This is the frame of a three-knob van heater panel; we need 150,000 a year. Datum: middle knob axis, x right, y up seen from the rear; z=0 on the dashboard's screw seats, positive rearward. Millimetres.
- Dashboard screws, 4.2: (-85,-40.5), (40,-40.5).
- Knob wheels at x=-75, 0, 75; journals 9.6, 16.2, 7.7. Their sprung plungers need 5, 13, 5 clicks, 45°, 20°, 30° apart, centred at 270°, 245°, 85°. Forced knobs put 143 N on a stop, 14 off-axis.
- Levers, bore 14.6, pivot at (-47.8,28.7), (9,19). A third turns inside the first one's post, on a 10.2 journal, and hooks under the post at z=-8.
- Cable sheaths, 5 thick, run along x through (6,-36.5,26), (-15.5,-33.5,14.3), (37,-26,18), the last falling 10°. Each pulls 80 N. A sprung steel clip, 10.5 wide, holds each in its seat.
- Circuit board: rear face z=-13.5; locating holes 2.5 at (70,-23.5), (-40,14); 2.9 screws at (-28,-12), (-30,20), (27,-13), (88,-24), (105,25). Its sockets, 18x16.5 at (42,-4) and 11x48 at (102,-7), reach rearward to z=1 and z=4.
- Lamps, 13 across, leave rearward at (-45,-11), (31.5,14), (90,27).
- A 225x71 cover snaps on, z=-34.

Posts, stops, clicks and cable seats must keep their places to each other, so I mould them in one piece. ABS is stiff enough, holds its size and takes snap fits. The body is a tray open to the front, with 2 mm walls and 0.6 degrees of draft. The mould parts at the back plate; a slide from below clears the cable saddles.

Each sheath lies in a V under a bar, with teeth 2.5 mm apart that bite wherever it is set. Two cheeks and a web brace the bar against the 80 N.

The clicks are V ramps from crest to crest, so a plunger can't rest between two. The left wheel's stops are 6.2 x 4.5 mm at the root: 143 x 3 / 20.9 = 20.5 MPa, about half of what ABS bears.

The left wheel gets a 19 mm long bearing. One dowel for the board is round and the other a diamond, which leaves the board's length free.

The part in build123d (millimetres):

```python
"""Housing."""

from math import atan, cos, dist, radians, sin, tan
from build123d import *

CUT = Mode.SUBTRACT


def polar(r, angle, about=(0, 0)):
    return (about[0] + r * cos(radians(angle)), about[1] + r * sin(radians(angle)))


def box(x0, y0, x1, y1):
    return [(x0, y0), (x1, y0), (x1, y1), (x0, y1)]


WALL = 2
RIB = 1.6
DRAFT = 0.6
PLAY = 0.2
SLOPE = tan(radians(DRAFT))
HALF, TOP, BOTTOM, SIDE = 113, 37, -35, 2.4
DEPTH = 34
EAR_TOP, EAR_TIP, EAR_ROOT, EAR_BARB_Y, EAR_BARB_T, EAR_BLEND = 50, 107, 102.5, 46.5, 2.5, 3
LUG_FOOT, LUG_T = -46, 3
LUGS = [[(-99, BOTTOM + 1), (-99, BOTTOM - 2), (-94, LUG_FOOT), (-79, LUG_FOOT), (-79, BOTTOM + 1)], box(34, LUG_FOOT, 46, BOTTOM + 1)]
LUG_HOLES, LUG_HOLE_D = [(-85, -40.5), (40, -40.5)], 4.5  # for the dashboard's ST4.2 screws
FIELDS = [[(SIDE - HALF, -2), (-86, -2), (-86, TOP - SIDE), (5.5 - HALF, TOP - SIDE), (SIDE - HALF, TOP - 5.5)], box(-92, BOTTOM + SIDE, -36, -16.5)]
FIELD_DEPTH, CORNER, CORNER_R, RAIL_R, RAIL_SPAN, RAIL_TOP = 7, (-109, 34), 8.5, 57, (238.5, 282.5), 4
HOOD, HOOD_R, HOOD_H = [(1 - HALF, 22.5), (1 - HALF, TOP - 1), (-88, TOP - 1)], 5, 20
WINDOWS = [box(-22.5, 25.5, -14, 34.5), box(38.5, 25, 46, 34.5), box(76, 31, 86, 34.5), box(23.5, 33.2, 33, 34.5),
           box(32, -13, 51.5, 5.5), box(95, -32.4, 110.4, 18), box(-33.5, -31, -26, -17.5), box(50.5, -31, 57.5, -27.5)]
NOTCHES = [[(-34.5, 31), (-26, 31), (-26, 39), (-39.5, 39)], [(48.5, 30.5), (59.5, 30.5), (63.5, 39), (48.5, 39)]]
TOP_TABS, LOW_TABS, TAB_W, CATCH_Z = (-79, -30, 54, 81), (-79, -30, 54, 100), 7, -19
KEY_X, KEY_W = 37, 6  # a key in a notch of the rim locates the fascia lengthwise
SPARE_BOSS, SPARE_BORE, FAN_BORE, BOSS_H, TOP_BAR, TOP_BAR_H, LATCH_PAD = (62.5, -6), 4.9, 4.1, 13, (22, 25, 35.5, 32.5), 17, box(27.5, -6, 32, 1)
PIN, PIP, PADS = (57, 20.5), (-45, 1), [(-23.5, -3), (71.5, 16)]
RIBS = [  # from, to, height, set-back of the top edge at either end
    ((-25, 37), (-25, 16), 25, (0, 0)), ((-31, 17), (-24.5, 17), 24, (5, 0)),  # guard beside the black lever
    ((-113, -18.5), (-98, -23.5), 39, (0, 0)), ((-111.8, -7), (-111.8, -21.5), 40, (10, 0)), ((-99.5, -4), (-104, -21.5), 33, (15, 0)),
    ((-96.5, -13), (-99.5, -26), 40, (7, 0)), ((-94.5, -23), (-97.5, -33), 30, (7, 0)),  # spare saddle, left
    ((21.5, 24), (21.5, 38.5), 20, (0.5, 6)), ((36, 24), (36, 38.5), 20, (0.5, 6)), ((21.5, 36), (36, 36), 7, (0, 0)),  # spare saddle, top
    ((97.5, 21), (102, 32), 16, (0, 0)), ((99, 21), (103, 31), 29, (1, 0)), ((101, 29.5), (112.5, 26), 34, (0, 0)),
    ((98, 22), (111.5, 19.8), 15, (0, 0)), ((112, 10), (112, 29), 36, (13, 1)),  # spare saddle, right
    ((-7.5, -28.5), (-1.5, -28.5), 16, (0, 0)), ((13, -30), (30, -30), 6, (0, 0)),  # between the saddles
    ((-92.5, -34), (-92.5, -45.5), 6, (0, 1))]  # on the left lug
KNOB_PITCH = 75
CAM, TEMP, FAN = (-KNOB_PITCH, 0), (0, 0), (KNOB_PITCH, 0)
CLICKS = CAM_CLICKS, TEMP_CLICKS, FAN_CLICKS = range(-180, 1, 45), range(-120, 121, 20), range(0, 121, 30)
POINTERS = [90 - (clicks[0] + clicks[-1]) / 2 for clicks in CLICKS]  # each points straight up in the middle of its range
AXES, DETENT_FACES = (CAM, TEMP, FAN), [(0, 1), (-WALL, -1), (-WALL, -1)]
GUARDS = [(SPARE_BOSS, 32.5, (42, 121), 7), (FAN, 17.3, (-75, 48), 14)]  # curved walls: centre, radius, span, height
MODULE = 1
SHIFT = 0.3
PINION, GREY_TEETH, BLACK_TEETH = 13, 66, 55
PINION_TIP = MODULE * (PINION / 2 + 1 + SHIFT)
GREY_LINE, BLACK_LINE = 46.5, 64.5  # from each pinion to its lever's pivot
GREY_PIVOT = polar(MODULE * (GREY_TEETH + PINION) / 2, GREY_LINE, CAM)
BLACK_PIVOT = polar(MODULE * (BLACK_TEETH - PINION) / 2, BLACK_LINE, TEMP)
DISC_R = 22
DISC_FACE = 10
MOUTH = 0.8
CAM_JOURNAL = 4.9
CAM_FOOT = -19
FORK_T = 3
GREY_ARM = 69
BLUE_ARM = 64
BLACK_ARM = 40
LEFT_ANGLE = 248
BLACK_ANGLE = 237
POST_R = 7.2
POST_BORE = 5.2
POST_TOP = 17.8
POST_FOOT = -8
LIP_Z = 9.5
LIP_R = 3.8
GREY_FACE = 30
BLUE_Z = DISC_FACE + 0.3
BLACK_FACE = 22
BORES = [(GREY_PIVOT, POST_BORE, POST_TOP, POST_FOOT), (CAM, CAM_JOURNAL + 0.05, 0, CAM_FOOT),  # centre, radius, from, to
         (FAN, FAN_BORE, BOSS_H, -WALL), (SPARE_BOSS, SPARE_BORE, BOSS_H, -WALL)]
SPRING_SEATS, PLUNGER_ANGLES, CLICK_DEPTHS = (5.2, 8.4, 5.2), (180, 155, -5), (3.4, 1.9, 3)  # radius, angle from the pointer, crest to valley
CLICK_H, CREST_R, BULGE, HOLDER_HALF, STOP = 6, 0.5, 0.53, 5.6, (6.2, 4.5)
SPRING_L = 11.5
NOSE_AT = 1.7
NOSE_R = 1.2
FLANGE_Z = -WALL - CLICK_H
BOARD_Z = -13.5
BOARD_T = 1.6
BOARD_FRONT = BOARD_Z - BOARD_T
SCREWS = [(-28, -12), (-30, 20), (27, -13), (88, -24), (105, 25)]
DOWELS, DOWEL_D = [(70, -23.5), (-40, 14)], 2.4
BULBS = [(-45, -11), (31.5, 14), (90, 27)]
BULB_OPENING = 7.5
SHEATH_D = 5
FERRULE_D = 1.8
CORE_DROP = FORK_T + 0.1 + FERRULE_D / 2
FORKS = [(GREY_PIVOT, GREY_ARM, LEFT_ANGLE, GREY_FACE, -1), (GREY_PIVOT, BLUE_ARM, LEFT_ANGLE, BLUE_Z, 1), (BLACK_PIVOT, BLACK_ARM, BLACK_ANGLE, BLACK_FACE, -1)]
SEATS = [(x, y, z + inward * CORE_DROP) for (x, y), (*_, z, inward) in zip([(6, -36.5), (-15.5, -33.5), (37, -26)], FORKS)]
TILTS, ROLLS, CHEEK, SLIDE_REACH = (0, 0, -10), (32, 2, 32), 2.2, -45
TALL_CHEEK, LOW_CHEEK = [(-2, 10.4), (8, 4), (12, 1), (12, -4.6)], [(2, 10), (7, 5), (7, -4.6)]
BAR_HALF, BAR_TOP, BAR_FOOT = 7.1, 5, (4.3, 0.7)
VEE, BITES, BITE_PITCH, BITE_H = 35, 4, 2.5, 0.5  # a V seat with sharp teeth, which bite the sheath's cover wherever it is set
CLIP_W = 10.5


def prism(outline, z0, z1, draft=DRAFT):
    """A sketch, a face or a list of corners, extruded from z0 to z1; it narrows by the draft."""
    faces = [Face(Wire.make_polygon(outline))] if isinstance(outline, list) else outline.faces()
    solids = [Solid.extrude(Pos(0, 0, z0) * face, (0, 0, z1 - z0)) for face in faces]
    root = Plane((0, 0, z0), z_dir=(0, 0, z1 - z0))
    return [s.draft(s.faces() - s.faces().filter_by(Plane.XY), root, draft) if draft else s for s in solids]


def peg(r, z0, z1, at=(0, 0), draft=DRAFT):
    """A drafted round boss or core pin, of radius r at z0."""
    return Solid.make_cone(r, r - abs(z1 - z0) * tan(radians(draft)), abs(z1 - z0), Plane((*at, z0), z_dir=(0, 0, z1 - z0)))


def rod(r, z0, z1, at=(0, 0)):
    return Solid.make_cylinder(r, abs(z1 - z0), Plane((*at, min(z0, z1))))


def mouth(r, z, at=(0, 0)):
    """The chamfer of a bore that opens to the rear."""
    return peg(r + MOUTH, z, z - 2 * MOUTH, at, 45)


def rib(a, b, height, back=(0, 0)):
    along = (Vector(b) - Vector(a)).normalized()
    side, lean = Vector(-along.Y, along.X), height * SLOPE
    edges = [(Vector(a), Vector(b), side * (RIB / 2 + lean)),
             (Vector(*a, height) + along * (back[0] + lean), Vector(*b, height) - along * (back[1] + lean), side * RIB / 2)]
    return Solid.make_loft([Wire.make_polygon([p - w, q - w, q + w, p + w]) for p, q, w in edges], ruled=True)


def across(section, half, lean=(0, 0), tilt=0):
    """A (z, y) section drawn along x to both sides; lean drafts its ends along z and y, tilt slants it."""
    def corner(z, y, side):
        x = side * (half + SLOPE * (lean[0] * z + lean[1] * y))
        return (x, y / cos(radians(tilt)) + x * tan(radians(tilt)), z)
    return Solid.make_loft([Wire.make_polygon([corner(z, y, side) for z, y in section]) for side in (-1, 1)], ruled=True)


def band(r0, r1, start, end, about=(0, 0)):
    """The face between two arcs."""
    inner, outer = ([polar(r, a, about) for a in (start, (start + end) / 2, end)] for r in (r0, r1))
    return Face(Wire([Edge.make_line(inner[0], outer[0]), Edge.make_three_point_arc(*outer),
                      Edge.make_line(outer[2], inner[2]), Edge.make_three_point_arc(*inner[::-1])]))


def rolled(u, v, roll):
    """A point of a clip's or a bar's section as (z, y)."""
    return tuple(Vector(u, v).rotate(Axis.Z, -roll))[:2]


def saddle_gap(cable):
    return CLIP_W / 2 + 0.8 + 10 * abs(sin(radians(TILTS[cable])))


def saddle_block(cable):
    """Two cheeks, and the web that braces them against the cable's pull."""
    z, tilt, gap = -SEATS[cable][2], TILTS[cable], saddle_gap(cable)
    top, web = (a + b for a, b in zip(rolled(-BAR_HALF, BAR_TOP, ROLLS[cable]), (-4, WALL)))
    block = across([(z, 13), *(TALL_CHEEK, LOW_CHEEK, TALL_CHEEK)[cable], (z, -5.2)], gap + CHEEK, (-1, 0), tilt)
    pocket = across([(z, 18), (z, web + 0.3), (top, web), (top + 0.3, -9), (14, -9), (14, 18)], gap - PLAY, (1, 0), tilt)
    return Pos(SEATS[cable]) * (block - pocket)


def saddle_hollows(cable):
    """The room under a saddle's bar, and the notch in its cheeks; the blue sheath's notch runs on through the grey saddle."""
    z, tilt, roll, gap, r = -SEATS[cable][2], TILTS[cable], ROLLS[cable], saddle_gap(cable), SHEATH_D / 2 + 0.4
    fore, aft = (rolled(side * BAR_HALF, BAR_TOP, roll) for side in (-1, 1))
    room = [(z - 0.6, SLIDE_REACH), (z, fore[1]), fore, rolled(0, BAR_TOP - 1, roll), aft, (13, aft[1]), (13.5, SLIDE_REACH)]
    step = (SEATS[0][0] - SEATS[1][0]) / 2 * (cable == 1)
    notch = across([(-r - 0.55, SLIDE_REACH), (-r, r), (r, r), (r + 0.55, SLIDE_REACH)], step + gap + 2 * CHEEK, tilt=tilt)
    return [Pos(SEATS[cable]) * s for s in (across(room, gap + PLAY, (0, -1), tilt), Pos(step, 0) * notch)]


def saddle_bar(cable):
    """The bar that the clip hooks over, with its toothed V seat."""
    tilt, roll, half, vee = TILTS[cable], ROLLS[cable], saddle_gap(cable) + CHEEK / 2, radians(VEE)

    def seat(x, depth):
        flank = [((SHEATH_D / 2 + depth - v * sin(vee)) / cos(vee), v) for v in (0, SHEATH_D / 2 + 0.6)]
        corners = [rolled(u, v, roll) for u, v in flank + [(-u, v) for u, v in flank[::-1]]]
        return Wire.make_polygon([(x, y / cos(radians(tilt)) + x * tan(radians(tilt)), z) for z, y in corners])
    teeth = [seat((k - BITES) * BITE_PITCH / 2, BITE_H * (1 - k % 2)) for k in range(2 * BITES + 1)]
    section = [(BAR_HALF, BAR_TOP), (-BAR_HALF, BAR_TOP), (-BAR_FOOT[0], BAR_FOOT[1]), BAR_FOOT]
    bar = across([rolled(u, v, roll) for u, v in section], half, tilt=tilt)
    return Pos(SEATS[cable]) * (bar - Solid.make_loft([seat(-half - 1, BITE_H), *teeth, seat(half + 1, BITE_H)], ruled=True))


def valley(station):
    """The radius at the foot of a detent's ramps, where the plunger's nose lies on two of them."""
    nose, half_pitch = SPRING_SEATS[station] + SPRING_L + NOSE_AT, radians(CLICKS[station].step / 2)
    slope = atan(CLICK_DEPTHS[station] * (4 * BULGE - 1) / half_pitch / (nose + NOSE_R))
    return nose + NOSE_R / cos(slope)


def crest(station):
    return valley(station) - CLICK_DEPTHS[station]


def click_wall(station):
    """Ramps from crest to crest, so that a knob falls into a click from anywhere; at each end a stop."""
    clicks, half, foot, top = CLICKS[station], CLICKS[station].step / 2, valley(station), crest(station)
    ends = [(clicks[0], -1), (clicks[-1], 1)]
    with BuildSketch() as s:
        with BuildLine():
            for click in clicks:
                for side in (-half, half):
                    ThreePointArc(polar(foot, click), polar(foot - BULGE * (foot - top), click + side / 2), polar(top, click + side))
            for click, hand in ends:
                Polyline(polar(top, click + hand * half), polar(top + 1, click + hand * 30), polar(foot + WALL, click + hand * 30))
            ThreePointArc(*[polar(foot + WALL, angle) for angle in (clicks[0] - 30, (clicks[0] + clicks[-1]) / 2, clicks[-1] + 30)])
        make_face()
        fillet([v for v in s.vertices() if any(dist((v.X, v.Y), polar(top, click + half)) < 0.01 for click in clicks[:-1])], CREST_R)
        with Locations(*[Rot(0, 0, click) * Pos(top - 2, hand * (HOLDER_HALF + STOP[1] / 2)) for click, hand in ends]):
            Rectangle(*STOP)
    floor, side = DETENT_FACES[station]
    return prism(Location(AXES[station], POINTERS[station] + PLUNGER_ANGLES[station]) * s.sketch, floor, floor + side * (CLICK_H - 2 * PLAY))


def rear_cores():
    """Catches for the fascia's tabs, and through holes, which the rear half of the mould forms."""
    half = TAB_W / 2 + 0.7
    grooves = [box(x - half, BOTTOM + 1.2, x + half, BOTTOM + 5) for x in LOW_TABS] + [box(x - half, TOP - 5, x + half, TOP - 1.2) for x in TOP_TABS[::3]]
    return [s for outline in NOTCHES + grooves for s in prism(outline, 0, CATCH_Z)] + [peg(r, z0, z1, at) for at, r, z0, z1 in BORES]


def front_cores():
    """Hollows of the middle post and of the top saddle's bar, which the front half of the mould forms."""
    x0, y0, x1, y1 = TOP_BAR
    return [peg(POST_BORE, FLANGE_Z, LIP_Z, BLACK_PIVOT), *prism(box(x0 + RIB, y0 + RIB, x1 - RIB, y1 - RIB), -WALL, TOP_BAR_H - WALL)]


with BuildPart() as housing:
    # tray and ears: the left ear is hollow from the rear, the right one from the front
    side = [(HALF, BOTTOM), (HALF, EAR_TOP), (EAR_TIP, EAR_TOP), (EAR_ROOT, TOP)]
    with BuildSketch() as s:
        Polygon(*side, *[(-x, y) for x, y in side[::-1]], align=None)
        fillet([v for v in s.vertices() if abs(v.Y - TOP) < PLAY], EAR_BLEND)
    add(prism(s, 0, -DEPTH))
    add(prism(box(WALL - HALF, BOTTOM + WALL, HALF - WALL, TOP - WALL), -DEPTH, -WALL), mode=CUT)
    ear = [(HALF - RIB, TOP), (HALF - RIB, EAR_TOP - RIB), (EAR_TIP + 1.2, EAR_TOP - RIB), (EAR_ROOT + 1.8, TOP)]
    add(prism([(-x, y) for x, y in ear], 0, WALL - DEPTH) + prism(ear, -DEPTH, -WALL), mode=CUT)
    barb = [(EAR_TIP - 2.5, EAR_BARB_Y), (EAR_TIP, EAR_BARB_Y), (EAR_TIP + 0.6, EAR_TOP - 0.6), (EAR_TIP - 0.5, EAR_TOP - 0.6)]
    for hand in (-1, 1):
        add(prism([(hand * x, y) for x, y in barb], -DEPTH, EAR_BARB_T - DEPTH, 0))
    add(prism(box(KEY_X - KEY_W / 2 - 0.1, BOTTOM - 1, KEY_X + KEY_W / 2 + 0.1, BOTTOM + 3), -DEPTH, 3 - DEPTH, 0), mode=CUT)
    # mounting lugs
    for lug, hole in zip(LUGS, LUG_HOLES):
        add(prism(lug, 0, -LUG_T, 0))
        add(rod(LUG_HOLE_D / 2, 0, -LUG_T, hole), mode=CUT)
    # sunken fields round the cam wheel, with the corner pocket and the rail
    with BuildSketch() as fields:
        for field in FIELDS:
            Polygon(*field, align=None)
        for at, r in ((CAM, DISC_R), (BULBS[0], BULB_OPENING + WALL)):
            with Locations(at):
                Circle(r, mode=CUT)
    with BuildSketch() as s:
        offset(fields.sketch, WALL - 0.1, kind=Kind.INTERSECTION)
    add(prism(s, 0, -FIELD_DEPTH - WALL))
    add(prism(fields, 0, -FIELD_DEPTH), mode=CUT)
    add(prism(band(CORNER_R, CORNER_R + WALL, 256, 368, CORNER), -FIELD_DEPTH, 0))
    add(rod(4, -FIELD_DEPTH, 1 - FIELD_DEPTH, (CORNER[0] + 1, CORNER[1] - 1.5)))
    add(prism(band(RAIL_R, RAIL_R + WALL, *RAIL_SPAN, GREY_PIVOT), -FIELD_DEPTH, RAIL_TOP))
    # corner hood, guard walls, spare saddles
    with BuildSketch() as s:
        with BuildLine():
            FilletPolyline(*HOOD, radius=HOOD_R)
            offset(amount=WALL / 2, side=Side.BOTH)
        make_face()
    add(prism(s, 0, HOOD_H))
    for at, r, span, height in GUARDS:
        add(prism(band(r, r + WALL, *span, at), 0, height))
    add([rib(*sizes) for sizes in RIBS] + prism(box(*TOP_BAR), 0, TOP_BAR_H))
    # posts, bosses, pips and pads
    add([peg(POST_R, 0, POST_TOP, GREY_PIVOT), peg(POST_R, 0, POST_FOOT, GREY_PIVOT), peg(POST_R, 0, LIP_Z + WALL, BLACK_PIVOT)])
    add([peg(7.5, 0, BOSS_H, SPARE_BOSS), peg(7, 0, BOSS_H, FAN), peg(CAM_JOURNAL + WALL, 0, CAM_FOOT, CAM)])
    add([peg(8.7, 0, 1.8, SPARE_BOSS, 45), peg(9.5, 0, 3, FAN, 45)])
    add([peg(1.8, 0, 10, PIN), peg(1.5, 0, 3, PIP), rod(3, 0, 0.6, PIP), *[rod(5.2, 0, 0.6, at) for at in PADS], *prism(LATCH_PAD, 0, 1.2, 0)])
    add([rod(0.7, 8.5, 10, PIN), rod(LIP_R, LIP_Z, LIP_Z + WALL, BLACK_PIVOT), rod(PINION_TIP + 0.4, 0, -WALL, TEMP)], mode=CUT)
    # lamp wells, screw bosses and the linings of the notches
    add([peg(BULB_OPENING + 1.8, 0, BOARD_Z + PLAY, at) for at in BULBS] + [peg(3.3, 0, BOARD_Z, at) for at in SCREWS])
    add([peg(1.2, BOARD_Z, -WALL - 1, at) for at in SCREWS], mode=CUT)
    # two dowels locate the board; the second is a diamond, which leaves the length free
    add([peg(2, 0, BOARD_Z, at) for at in DOWELS] + [rod(DOWEL_D / 2, BOARD_Z, BOARD_FRONT - 1, DOWELS[0])])
    add(prism([polar(r, 90 * k, DOWELS[1]) for k, r in enumerate((0.8, DOWEL_D / 2) * 2)], BOARD_Z, BOARD_FRONT - 1, 0))
    with BuildSketch() as s:
        for notch in NOTCHES:
            Polygon(*notch, align=None)
        offset(amount=1.8, kind=Kind.INTERSECTION)
        Rectangle(2 * HALF, 2 * (TOP - 1), mode=Mode.INTERSECT)
    add(prism(s, 0, CATCH_Z))
    add([s for station in range(3) for s in click_wall(station)])
    add(prism(band(valley(1) + 1, valley(1) + 4, 14, 34, TEMP), -WALL, FLANGE_Z + 2 * PLAY))  # ties the middle wall to a lamp well
    # cable saddles
    add([saddle_block(cable) for cable in range(3)])
    add([s for cable in range(3) for s in saddle_hollows(cable)], mode=CUT)
    add([saddle_bar(cable) for cable in range(3)])
    # openings
    with BuildSketch() as s:
        for window in WINDOWS:
            Polygon(*window, align=None)
        with Locations(*BULBS):
            Circle(BULB_OPENING + 0.1)
    add(prism(s, BOARD_Z, 0), mode=CUT)
    add(rear_cores(), mode=CUT)
    add(mouth(SPARE_BORE, BOSS_H, SPARE_BOSS), mode=CUT)
    add(front_cores(), mode=CUT)

result = housing.part
```
